We need 2,000 covers a year for an indoor IP20 switch box with a rim of 490 x 310 mm, hinged at one short end on two curled tabs, 26 wide and 5 in bore, 99 each side of centre, with their axis 2.5 outside the end face and 13.5 below the rim. At the other end a 2.5 thick hasp lies on the wall's outer face and comes up through the cover, sweeping from 8 left to 21 right of centre seen from outside, and a screwdriver must pass under the cover's edge to a 5 mm bolt centred 18.9 below the rim. Two optional M4 screws enter the rim 276 from the hinge end and 146 each side of centre; stay lugs, a bolt carrier and an earth stud are welded underneath, and the open cover takes a 50 N push at its free edge.

A shallow tray folded from one laser-cut blank of 1.5 mm DC01 covers the rim without a press tool.

- **Lips.** They reach 15.5 mm below the rim. That ends 3.4 mm above the bolt's centre, so a screwdriver still gets to it. The tray is 313 wide inside, 1.5 clear of each long wall, and the lips run on to close the corners.
- **Hinge.** Two 28 x 2.5 slots in one end lip leave strips 4 mm high, which serve as hinge pins. A strip's diagonal is √(4² + 1.5²) = 4.3 mm, so it turns in the 5 mm curl and no separate pin is needed.
- **Hasp.** A length of 501 puts the strips on the hinge axis and leaves 6.25 mm between the far wall and its lip, room for the 2.5 mm hasp. Its slot is 29 wide and runs out through the bend.

Two 6 mm holes serve the optional screws. The lugs and carrier are welded on before powder coating.

The model, in OpenSCAD:

```openscad
// Cover. The origin is the middle of its top face, 1.5 above the box's rim and COVER_X from the hinge end.
// WALL_H, HINGE_Z and the height in HASP_AT count from the box's underside.

$fn = 96;

SHEET = 1.5;
BOX_L = 490;
BOX_H = 138;
WALL_H = BOX_H - SHEET;
COVER_L = 501;
COVER_W = 316;
LIP = 17;
COVER_SCREW_X = 276;
COVER_SCREW_Y = 146;
COVER_HOLE_D = 6;
HINGE_Y = 99;
HINGE_Z = 123;
HINGE_W = 26;
HINGE_R = 2.5;
HINGE_SLOT_L = HINGE_W + 2;
HINGE_SLOT_W = 2.5;
HINGE_STRIP = HINGE_Z - (BOX_H - LIP);  // half the strip of lip that turns in the curl
COVER_X = COVER_L / 2 - HINGE_R - SHEET / 2;
HASP_W = 26;
HASP_AT = [-HASP_W / 2, 98];
HASP_HOOK = 5;
HASP_SWING = 11;
HASP_REACH = HASP_AT[0] + HASP_W / cos(HASP_SWING) + (WALL_H - HASP_AT[1]) * tan(HASP_SWING);
PLAY = 0.2;

x = (COVER_L - SHEET) / 2;
y = (COVER_W - SHEET) / 2;
bend = 2 * SHEET;  // outside radius of the bends
eps = 0.01;

// Area under a bend of radius r, about the bend centres of a cover w wide.
module arch(w, r, bottom) {
    half = w / 2 - bend;
    hull() {
        for (s = [-1, 1])
            translate([s * half, -bend]) circle(r);
        translate([-half - r, bottom])
            square([2 * (half + r), -bend - bottom]);
    }
}

// Section of the sheet, w wide, with a lip down each side; the inside radius is one thickness.
module bent(w) {
    difference() {
        arch(w, bend, -LIP);
        arch(w, bend - SHEET, -LIP - 1);
    }
}

// A rectangle by its limits.
module between(x0, x1, y0, y1) {
    translate([x0, y0]) square([x1 - x0, y1 - y0]);
}

difference() {
    union() {
        rotate([90, 0, 90])
            linear_extrude(COVER_L - 2 * bend, center = true) bent(COVER_W);
        rotate([90, 0, 0])
            linear_extrude(COVER_W - 2 * bend, center = true) bent(COVER_L);

        // the lips run on to close the corners
        translate([0, 0, -LIP]) linear_extrude(LIP - bend) {
            for (s = [-1, 1]) {
                translate([0, s * y])
                    square([COVER_L, SHEET], center = true);
                translate([s * x, 0])
                    square([SHEET, COVER_W - 2 * (SHEET + PLAY)], center = true);
            }
        }
    }

    // hinge slots
    for (s = [-1, 1])
        translate([-COVER_L, s * HINGE_Y - HINGE_SLOT_L / 2, HINGE_Z + HINGE_STRIP - BOX_H])
            cube([COVER_L, HINGE_SLOT_L, HINGE_SLOT_W]);

    translate([0, 0, -bend - 1]) linear_extrude(bend + 1 + eps) {
        // the hasp's slot runs through the bend
        between(BOX_L - 2 - COVER_X, COVER_L / 2 + eps, HASP_AT[0] + HASP_HOOK, HASP_REACH);
        for (s = [-1, 1])
            translate([COVER_SCREW_X - COVER_X, s * COVER_SCREW_Y])
                circle(d = COVER_HOLE_D);
    }
}
```
